- Leads a small petrol engine's exhaust out of its bay and away from a plastic hood.
- Datum: the gasket face on the muffler's side, at the centre of its 25 mm outlet. The gas leaves level, toward the machine's side.
- A guard plate stands 129.5 to 131.5 mm out, and the gas must leave beyond it. The pipe passes through the plate's upright slot, 48 mm wide and 66 mm high, whose middle lies 46 mm below the outlet's axis.
- The hood's lower rim is about 180 mm out and 50 mm above the outlet's axis.
- A flat 4 mm flange holds the pipe at the datum.
- Hot gas, rain and vibration from the engine, which carries the pipe.
- 60 a year.

The hood's rim hangs just above the outlet, so a straight pipe would heat it. One bend of 45° turns the gas down before it passes under the rim.

The tube is 28 × 1.5 mm, which keeps the outlet's 25 mm bore. Its centreline radius is 56 mm, twice the diameter, which a mandrel bender forms without a kink. A straight 66 mm leg comes first and gives the flange weld and the bender's clamp room. A 56 mm leg follows. The mouth then lies 145 mm out and 56 mm down, beyond the guard and well below the rim.

Stainless 304 stands hot gas and rain without a coating, which would burn off here. At this number a standard bending die does the job, and the ends are cut square.

The part in build123d (millimetres):

```python
"""Tail pipe. Turns the exhaust down, away from the hood's skirt.

Its origin is the datum; z points out to the machine's side, and -y points down.
"""

import math
from build123d import *

TAIL_PIPE_D = 28
TAIL_PIPE_WALL = 1.5
TAIL_LEGS = (66, 56)
TAIL_BEND = 45
TAIL_BEND_R = 56
CUT = Mode.SUBTRACT


def sin(angle):
    return math.sin(math.radians(angle))


def cos(angle):
    return math.cos(math.radians(angle))


def tan(angle):
    return math.tan(math.radians(angle))


TAIL_KNEE, TAIL_END = (leg + TAIL_BEND_R * tan(TAIL_BEND / 2) for leg in TAIL_LEGS)

with BuildPart() as part:
    with BuildLine(Plane.YZ):
        FilletPolyline((0, 0), (0, TAIL_KNEE), (-TAIL_END * sin(TAIL_BEND), TAIL_KNEE + TAIL_END * cos(TAIL_BEND)), radius=TAIL_BEND_R)
    with BuildSketch():
        Circle(TAIL_PIPE_D / 2)
        Circle(TAIL_PIPE_D / 2 - TAIL_PIPE_WALL, mode=CUT)
    sweep()

result = part.part
```
